A crash-prone quadcopter needs 3,000 covers a year to protect its boards and hold camera and antenna. From the centre of the cover's base plane, nose toward -y: M2 screws rise 3.2 mm at (0, ±18) and (±18, 0); the camera (6 mm lens, 7 mm barrel, 10 mm square back, 10 mm long) looks 20° up from y -21.6, z 15.5; an antenna stem, 3.7 mm with ribs to 4.1 mm, slides at y -2.2, z 18.3, leaning back 52°; and a USB socket, 7.5 x 2.5 mm, stands at y 13.2, its 10.6 x 8.5 mm plug body starting at z 4. An action camera's fork needs a 7 mm lug with an M3 cross hole and 4 mm free radius, which may be pressed down with 20 N, while blades sweep 25.5 mm circles about (±31.8, ±31.8) between z 1.1 and 5.3.

The cover takes many knocks and must also grip delicate parts, so it is one TPU moulding with a nominal 1.3 mm wall. Its pyramid shape fits between the blade circles, about 2 mm clear of them at the front flanks.

The lens and barrel bores are 0.2 mm under size and stretch over the camera. Two cheeks keep its back level and snap behind it. The mast's 3.9 mm bore squeezes the stem's ribs, so the antenna slides by hand but stays put.

The lug is 7 mm wide with a 3.2 mm hole. A spine runs from the roof to the tail, where a slot passes the USB socket. The rear foot is only 3.6 mm high, to stay under the plug's body. The screws form their own thread in 1.6 mm holes in the feet. Open back and side windows save mass and let air in. The slanted nose, flanks and mast need slides in the mould.

The part in CadQuery (millimetres):

```python
"""Canopy."""

import math
import cadquery as cq

STACK_PITCH = 25.5  # whoop board pattern, turned 45 degrees
STACK_R = STACK_PITCH / math.sqrt(2)
STACK = [(0, -STACK_R), (STACK_R, 0), (-STACK_R, 0), (0, STACK_R)]
USB_Y = 13.2
USB_W = 7.5
USB_D = 2.5
CANOPY_WALL = 1.3
CANOPY_SKIN = [(0, -20.6, [(3.6, -19.3), (7.6, -15.2), (13, -9.8), (18.6, -4.0), (20.6, 1.5)]),
               (5, -20.7, [(4.4, -20.0), (8.8, -17.4), (14.6, -10.6), (18.4, -4.2), (19.4, 1.5)]),
               (10, -20.7, [(5.2, -20.5), (9.0, -18.8), (12.8, -11.8), (14.8, -5.6), (14.8, 0)]),
               (15, -18.9, [(4.8, -18.8), (7.9, -17.6), (9.6, -12.6), (10, -7.5), (10, -2.5)]),
               (21, -16.0, [(3.6, -15.9), (5.6, -15.2), (6.4, -12.0), (6.6, -8.0), (6.6, -4.0)])]
HOOD_BACK, HOOD_BACK_W, WING_END = -8.9, 9.3, (17.4, 1.9)
WING_RIDGE = [(HOOD_BACK_W, HOOD_BACK, 15.3), (18.3, 3.1, 6)]
RIDGE_WAY = cq.Vector(*WING_RIDGE[1]) - cq.Vector(*WING_RIDGE[0])
FOOT_R, FOOT_H, PILOT_D, PILOT_DEPTH = 3.2, 5.5, 1.6, 4.6
REAR_FOOT_H = 3.6  # under the body of a USB plug
SILL_H = 1.8
SIDE_WINDOW = [(-12.2, SILL_H, 1.4), (8.2, SILL_H, 0.9), (1.5, 7, 8), (-9, 10.2, 2.5), (-12.2, 7.4, 2)]
CAMERA_TILT, LENS_Y, LENS_Z, HOOD_TOP = 20, -21.6, 15.5, 6.6
CAMERA = cq.Plane((0, LENS_Y, LENS_Z), (1, 0, 0), (0, -math.cos(math.radians(CAMERA_TILT)), math.sin(math.radians(CAMERA_TILT))))
LENS_D, LENS_L, BARREL_D, BARREL_END, CAMERA_W, CAMERA_L = 6, 2, 7, 6, 10, 10
SNOUT_D, SOCKET_D, SOCKET_END = 8.3, 10.4, 4.2
SOCKET_PLAY, BITE = 0.1, 0.1  # the soft canopy stretches by this much round the lens and the ribs of the antenna's stem
CHEEK_T, CHEEK_FROM, CHEEK_LOW, CHEEK_BARB, BARB_L = 1.2, 6.5, 1.5, 0.7, 1.3  # two cheeks keep the camera's board level and snap behind it
LUG_W, LUG_FRONT, LUG_BACK, LUG_TOP, LUG_HOLE = 7, -16.6, -7.9, 27.2, 3.2  # M3 action-camera mount; a fork, nut or washer has a radius of 4 free round the hole
LUG_EYE, SLIT_X = ((LUG_FRONT + LUG_BACK) / 2, LUG_TOP - 3.7), 6.5
SPINE_W, TAIL_W, TAIL_T = 8.4, 10.8, 2
SPINE, SPINE_T = [(HOOD_BACK - 1, 18.2), (-5.6, 18.8), (9.6, TAIL_T)], 3.2  # its thickness is measured level
MAST_LEAN, MAST_Y, MAST_Z, MAST_D, MAST_L = 52, -2.2, 18.3, 7.6, 4.2
MAST = cq.Plane((0, MAST_Y, MAST_Z), (1, 0, 0), (0, math.sin(math.radians(MAST_LEAN)), math.cos(math.radians(MAST_LEAN))))
STEM_D = 3.7
MAST_BORE = STEM_D + 2 * SOCKET_PLAY  # the U.FL plug passes through it


def rounded(sketch, corners):
    """Draws the closed outline with corners (x, y, radius) on a workplane."""
    arcs = []
    for before, (x, y, *r), after in zip([corners[-1], *corners], corners, [*corners[1:], corners[0]]):
        at = cq.Vector(x, y)
        a, b = (cq.Vector(*before[:2]) - at).normalized(), (cq.Vector(*after[:2]) - at).normalized()
        half, r = a.getAngle(b) / 2, r[0] if r else 0
        middle = at + (a + b).normalized() * (r / math.sin(half) - r)
        arcs.append((at + a * (r / math.tan(half)), middle, at + b * (r / math.tan(half))))
    last = arcs[-1][2]
    sketch = sketch.moveTo(last.x, last.y)
    for start, middle, end in arcs:
        if (start - last).Length > 1e-6:
            sketch = sketch.lineTo(start.x, start.y)
        if (end - start).Length > 1e-6:
            sketch = sketch.threePointArc(middle.toTuple(), end.toTuple())
        last = end
    return sketch.close()


def spun(profile, plane=cq.Plane.XY()):
    """Revolves corners (r, z, radius) about the normal of a plane."""
    upright = cq.Plane(plane.origin, plane.xDir, plane.yDir * -1)
    return rounded(cq.Workplane(upright), profile).revolve(360, (0, 0, 0), (0, 1, 0))


def canopy_skin(inset, below):
    """The pyramid, lofted through its plans; with an inset, the room inside it."""
    plans = []
    for z, nose, side in CANOPY_SKIN:
        line = [cq.Vector(-x, y) for x, y in reversed(side)] + [cq.Vector(0, nose)] + [cq.Vector(x, y) for x, y in side]
        ways = [(line[min(k + 1, len(line) - 1)] - line[max(k - 1, 0)]).normalized() for k in range(len(line))]
        line = [p + cq.Vector(-w.y * 1.2, w.x) * inset + cq.Vector(0, 0, z or -below) for p, w in zip(line, ways)]
        back = [cq.Vector(p.x, 6 + inset, p.z) for p in (line[-1], line[0])]
        plans.append(cq.Wire.assembleEdges([
            cq.Edge.makeSpline(line, parameters=list(range(len(line)))),
            *cq.Wire.makePolygon([line[-1], *back, line[0]]).Edges(),
        ]))
    return cq.Workplane(obj=cq.Solid.makeLoft(plans))


def open_back():
    """The back is open between the two wings."""
    x, y = WING_END
    return [(-HOOD_BACK_W, HOOD_BACK, 2), (HOOD_BACK_W, HOOD_BACK, 2), (x, y), (40, y), (40, 40), (-40, 40), (-40, y), (-x, y)]


def spine_underside():
    (y1, z1), (y2, z2) = SPINE[1:]
    return [(y2 - SPINE_T + (z - z2) * (y1 - y2) / (z1 - z2), z, 2) for z in (0, z1 - SPINE_T)]


ROOF = cq.Plane(CAMERA.origin + CAMERA.yDir * HOOD_TOP, (1, 0, 0), CAMERA.yDir)

room = canopy_skin(CANOPY_WALL, 0.5).cut(
    cq.Workplane(ROOF).workplane(offset=-CANOPY_WALL).rect(80, 80).extrude(20)
)
# The sills under the side windows are upright inside, so that they end in no thin toe
floor = room.section(-0.2).faces().val()
upright_room = cq.Solid.extrudeLinear(floor.translate(cq.Vector(0, 0, -1)), cq.Vector(0, 0, SILL_H + 2))
sill = (
    cq.Workplane("XY", origin=(1, -2 * STACK_R, -0.1))  # starts inside the front foot
    .box(STACK_R - 1, 2 * STACK_R, SILL_H + 0.1, centered=False)
    .cut(cq.Workplane(obj=upright_room))
)
room = room.cut(sill).cut(sill.mirror("YZ"))

lug = (
    rounded(cq.Workplane("YZ"), [(LUG_FRONT, 19.2), (LUG_FRONT, LUG_TOP, 3.4), (LUG_BACK, LUG_TOP - 1, 2.4), (LUG_BACK, 17), (-11, 17.9)])
    .extrude(LUG_W / 2, both=True)
    .edges()
    .filter(lambda e: abs(e.Center().x) > 1 and e.Center().z > 20)
    .fillet(0.6)
    .cut(cq.Workplane("YZ").pushPoints([LUG_EYE]).circle(LUG_HOLE / 2).extrude(LUG_W, both=True))
)

part = (
    canopy_skin(0, 0)
    .cut(cq.Workplane(ROOF).rect(80, 80).extrude(20))
    .faces(">Z")
    .edges("not %LINE")
    .fillet(1)
    .cut(room)
    .cut(rounded(cq.Workplane("XY"), open_back()).extrude(LUG_TOP))
)

# The sharp ridge along each wing is blunted
ridge = (
    cq.Workplane(cq.Plane(WING_RIDGE[0], (0.8, -0.6, 0), RIDGE_WAY))
    .center(0, -1.5)
    .rect(3, 3)
    .extrude(RIDGE_WAY.Length)
)
part = part.cut(ridge).cut(ridge.mirror("YZ"))

side_window = rounded(
    cq.Workplane(cq.Plane((13, -10.5, 0), (0.66, 0.75, 0), (0.75, -0.66, 0))), SIDE_WINDOW
).extrude(4.5, both=True)
part = part.cut(side_window).cut(side_window.mirror("YZ"))

# Spine down to the tail, which passes round the USB socket
(y0, z0), (y1, z1), (y2, z2) = SPINE
spine = [(y0, z0), (y1, z1, 4), (y2, z2, 3), (y2 + 1.5, z2), (y2 + 1.5, 0), *spine_underside(), (y0, z0 - 1.5)]
part = part.union(rounded(cq.Workplane("YZ"), spine).extrude(SPINE_W / 2, both=True))
side = [(SPINE_W / 2, 9.4), (TAIL_W / 2, 10.6, 2), (TAIL_W / 2, 15.8, 3), (2.2, STACK_R + 2.2)]
tail = side + [(-x, *rest) for x, *rest in reversed(side)]
part = part.union(rounded(cq.Workplane("XY"), tail).extrude(TAIL_T))

side_foot = spun([(0, 0), (FOOT_R, 0), (FOOT_R, FOOT_H, 1.6), (0, FOOT_H)])
for x, y in STACK[1:3]:
    part = part.union(side_foot.translate((x, y, 0)))
rear_foot = spun([(0, 0), (FOOT_R, 0), (FOOT_R, REAR_FOOT_H, 1.4), (0, REAR_FOOT_H)])
part = part.union(rear_foot.translate((*STACK[3], 0)))
front_foot = spun([(0, 0), (FOOT_R - 0.3, 0), (FOOT_R - 0.3, FOOT_H, 0.6), (0, FOOT_H)])
part = part.union(front_foot.translate((*STACK[0], 0)))
part = part.union(lug)

# A slot over the front foot, and a slit to each side of the lens
slot = (
    cq.Workplane("XZ", origin=(0, LENS_Y + 2.6, FOOT_H + 1.1))
    .rect(5.6, 1.6)
    .extrude(3)
    .edges("|Y")
    .fillet(0.5)
)
slits = (
    cq.Workplane(CAMERA)
    .workplane(offset=-2)
    .pushPoints([(-SLIT_X, 0), (SLIT_X, 0)])
    .slot2D(3.6, 0.9, 90)
    .extrude(-4.2)
)
part = part.cut(slot).cut(slits)

# The snout is round above and has a square chin
x, low = (SNOUT_D - 0.1) / 2, -SNOUT_D / 2
chin = rounded(
    cq.Workplane(CAMERA).workplane(offset=-0.6), [(-x, low, 0.7), (x, low, 0.7), (x, 0, 0.7), (-x, 0, 0.7)]
).extrude(-2.9)
part = part.union(chin)
snout = [(0, -0.3), (SNOUT_D / 2, -0.3, 0.5), (SNOUT_D / 2, -1.6, 1), (SOCKET_D / 2, -3), (SOCKET_D / 2, -SOCKET_END), (0, -SOCKET_END)]
part = part.union(spun(snout, CAMERA))
front, bore, mouth = LENS_D / 2 - BITE, BARREL_D / 2 - BITE, BARREL_D / 2 + 0.4
socket = [(0, 0), (front, 0), (front, -LENS_L), (bore, -LENS_L), (bore, 0.5 - SOCKET_END), (mouth, -SOCKET_END), (mouth, -BARREL_END), (0, -BARREL_END)]
part = part.cut(spun(socket, CAMERA))

x, back = CAMERA_W / 2, CAMERA_L + SOCKET_PLAY
cheek = rounded(
    cq.Workplane(cq.Plane(CAMERA.origin + CAMERA.yDir * CHEEK_LOW, (1, 0, 0), CAMERA.yDir)),
    [(x, CHEEK_FROM), (x + CHEEK_T, CHEEK_FROM), (x + CHEEK_T, back + BARB_L), (x + 0.3, back + BARB_L), (x - CHEEK_BARB, back + 0.3), (x - CHEEK_BARB, back), (x, back)],
).extrude(HOOD_TOP - CHEEK_LOW - CANOPY_WALL * 0.7)
part = part.union(cheek).union(cheek.mirror("YZ"))

part = part.union(spun([(0, 0), (MAST_D / 2 - 0.5, 0, 0.4), (MAST_D / 2, -MAST_L), (0, -MAST_L)], MAST))
part = part.cut(spun([(0, 0), (MAST_BORE / 2 + 0.3, 0), (MAST_BORE / 2, -0.4), (MAST_BORE / 2, -MAST_L - 2.9), (0, -MAST_L - 2.9)], MAST))

usb = (
    cq.Workplane("XY", origin=(0, USB_Y, 0))
    .rect(USB_W + 0.8, USB_D + 0.8)
    .extrude(FOOT_H)
    .edges("|Z")
    .fillet(0.8)
)
part = part.cut(usb)

pilot = spun([(0, 0), (PILOT_D / 2 + 0.3, 0), (PILOT_D / 2, 0.3), (PILOT_D / 2, PILOT_DEPTH), (0, PILOT_DEPTH)])
for x, y in STACK:
    part = part.cut(pilot.translate((x, y, 0)))  # the stack screws form their thread here

result = part
```
